Four legs a year are needed, each joining a rover's arch to a wheel foot. Measured down the leg's upper face from its top end, which lies 3 mm under a level plate, the leg slopes outward at 45 degrees and ends at 142 mm. Two arch plates, 25 mm apart, grip its sides with M5 bolts at 5 and 72 mm. A sheet brace meets its underside at 92 mm with an M5 bolt. The foot plugs in from below, with a cross bolt at 122 mm and two small screws at 134 mm: one above, 6.5 mm to the left or right of centre depending on the corner, and one central below. The worst load is 265 N upward at the wheel, 220 mm outboard of the top end, in dry sand.

The arch plates set the outside at 25 mm, and the foot needs a hollow end, so I take square tube with a 2 mm wall in 6063-T6, a stock section. It is sawn and drilled in a jig.

The weakest place is the brace's hole, where 5.3 mm is lost from the top and bottom walls. The lever there is 164 mm: 265 x 164 / 1,083 mm³ = 40 MPa, far below the alloy's yield.

The top is mitred at 45 degrees so that it lies level under the plate; a square end from the same upper edge would leave only 2.4 mm of metal beyond the first arch bolt. The lower end stays square for the foot. The arch and foot bolts cross at mid-height, where bending stress is least. Near the foot, 3.8 mm holes pass one wall only: four above, at 122 and 134 mm, of which each foot uses one, and one below.

The part in CadQuery (millimetres):

```python
"""Leg."""

import math
import cadquery as cq

CLEAR = {5: 5.3}  # ISO 273
LEG = 25
LEG_WALL = 2
LEG_L = 142
LEG_SLOPE = 45
GUSSET_BOLTS_S = (5, 72)
BRACE_S = 92
PLUG_BOLT_S = 122
PLUG_SCREW_S = 134
PLUG_SCREW_X = 6.5
PLUG_SCREW_D = 3.8

# square tube with a sloping end
leg = (
    cq.Workplane("YZ")
    .polyline([(0, 0), (LEG_L, 0), (LEG_L, -LEG), (-LEG / math.tan(math.radians(LEG_SLOPE)), -LEG)])
    .close()
    .extrude(LEG / 2, both=True)
)
bore = (
    cq.Workplane("XZ", origin=(0, LEG_L, -LEG / 2))
    .rect(LEG - 2 * LEG_WALL, LEG - 2 * LEG_WALL)
    .extrude(LEG_L + 2 * LEG)
)

# bolts across the leg and down through it
cross_bolts = (
    cq.Workplane("YZ")
    .pushPoints([(s, -LEG / 2) for s in (*GUSSET_BOLTS_S, PLUG_BOLT_S)])
    .circle(CLEAR[5] / 2)
    .extrude(LEG / 2, both=True)
)
brace_bolt = cq.Workplane("XY").center(0, BRACE_S).circle(CLEAR[5] / 2).extrude(-LEG)

# plug screws, each through one wall
top_screws = (
    cq.Workplane("XY")
    .pushPoints([(side * PLUG_SCREW_X, s) for side in (-1, 1) for s in (PLUG_BOLT_S, PLUG_SCREW_S)])
    .circle(PLUG_SCREW_D / 2)
    .extrude(-2 * LEG_WALL)
)
bottom_screw = (
    cq.Workplane("XY", origin=(0, PLUG_SCREW_S, -LEG))
    .circle(PLUG_SCREW_D / 2)
    .extrude(2 * LEG_WALL)
)

result = leg.cut(bore).cut(cross_bolts).cut(brace_bolt).cut(top_screws).cut(bottom_screw)
```
